A wafer frame swings up from a hub, and this bracket is the moving half of its hinge. Datum: the hinge axis and the frame's centreline, with the frame level.

On the hub stand two lugs with outer faces 11.4 either side of the centreline. They reach 4 inward and outward of the axis and 3 above it, with 1.5 chamfers on top. The hub's top is 5 below the axis. A 3 mm pivot screw passes through each lug, with a spring washer 1.25 high between lug and bracket. The frame's top face is 2.5 below the axis and free from 4 to 13 outward; beyond 13 a lid must lift straight off. M3 × 8 screws come up through the frame, 9 outward and 11 either side, reaching 5.4 above its top.

Swing is 120 degrees. A knock puts 195 N outward on each pivot. Frames erode and get changed. Vacuum; 120 a year.

I make it a fork milled from 304 bar, 33.3 × 17 × 5, with ears outside the lugs and a crossbar on the frame. Being separate, it stays on the hub when a frame is changed.

The washers put the ears' inner faces at 12.65, and each ear is 4 thick. With a 3.1 hole, 1.9 × 4 = 7.6 mm² is left in each, so 195 N makes 26 MPa. The ears reach 4 behind the axis. Their 1 mm chamfers bring the corners to 4.3 from it, so they turn clear of the hub 5 below.

The crossbar starts 5.5 from the axis, outside the lugs' corners at 4.3, and ends at 13, where the lid's room begins. Its two M3 holes are tapped right through, which gives about 4.6 mm of thread and traps no air. Their tops have a small countersink.

The model, in OpenSCAD:

```openscad
// Hinge bracket. About the hinge's axis, which is X; the crossbar lies toward +Y.

$fn = 96;

M3 = 3;
M3_MOUTH = 3.8; // chamfer at the mouth of an M3 hole
HUB_APOTHEM = 47.5;
RECESS_AT = 56.5;
HINGE_AT = 43.5;
LUG_HALF = 7.4;
LUG_T = 4;
BRACKET_T = 5;
BRACKET_CHAMFER = 1;
EAR_T = 4;
CROSSBAR_AT = 49;
BRACKET_SCREW_HALF = 11;
BRACKET_SCREW_AT = 52.5;
PIVOT_HOLE = 3.1;
WASHER_FREE = 1.6;
WASHER_SQUEEZE = 0.35; // 53 N on each face of an ear holds the wafer frame's angle; a lock nut on the pivot screw sets the thrust on the outer face
WASHER_H = WASHER_FREE - WASHER_SQUEEZE;
LUG_W = 2 * (HUB_APOTHEM - HINGE_AT);
EAR_HALF = LUG_HALF + LUG_T + WASHER_H;
BRACKET_HALF = EAR_HALF + EAR_T;
eps = 0.01;

// Side view, Y across and Z up: both edges of the ears' ends and the crossbar's upper back edge are chamfered
module side_profile() {
    front = -LUG_W / 2;
    back = RECESS_AT - HINGE_AT;
    top = BRACKET_T / 2;
    c = BRACKET_CHAMFER;
    polygon([
        [front + c, -top],
        [back, -top],
        [back, top - c],
        [back - c, top],
        [front + c, top],
        [front, top - c],
        [front, -top + c]
    ]);
}

// M3 screw hole with its countersunk mouth at z = 0, going down
module screw_hole() {
    sink = (M3_MOUTH - M3) / 2;
    translate([0, 0, -BRACKET_T - eps])
        cylinder(d = M3, h = BRACKET_T + 2 * eps);
    translate([0, 0, -sink])
        cylinder(r1 = M3 / 2, r2 = M3_MOUTH / 2 + eps, h = sink + eps);
}

module bracket() {
    difference() {
        rotate([90, 0, 90])
            linear_extrude(2 * BRACKET_HALF, center = true)
                side_profile();

        // gap between the ears
        translate([-EAR_HALF, -LUG_W / 2 - eps, -BRACKET_T / 2 - eps])
            cube([2 * EAR_HALF, CROSSBAR_AT - HINGE_AT + LUG_W / 2 + eps, BRACKET_T + 2 * eps]);

        // pivot
        rotate([0, 90, 0])
            cylinder(d = PIVOT_HOLE, h = 2 * BRACKET_HALF + 2 * eps, center = true);

        for (s = [-1, 1])
            translate([s * BRACKET_SCREW_HALF, BRACKET_SCREW_AT - HINGE_AT, BRACKET_T / 2])
                screw_hole();
    }
}

bracket();
```
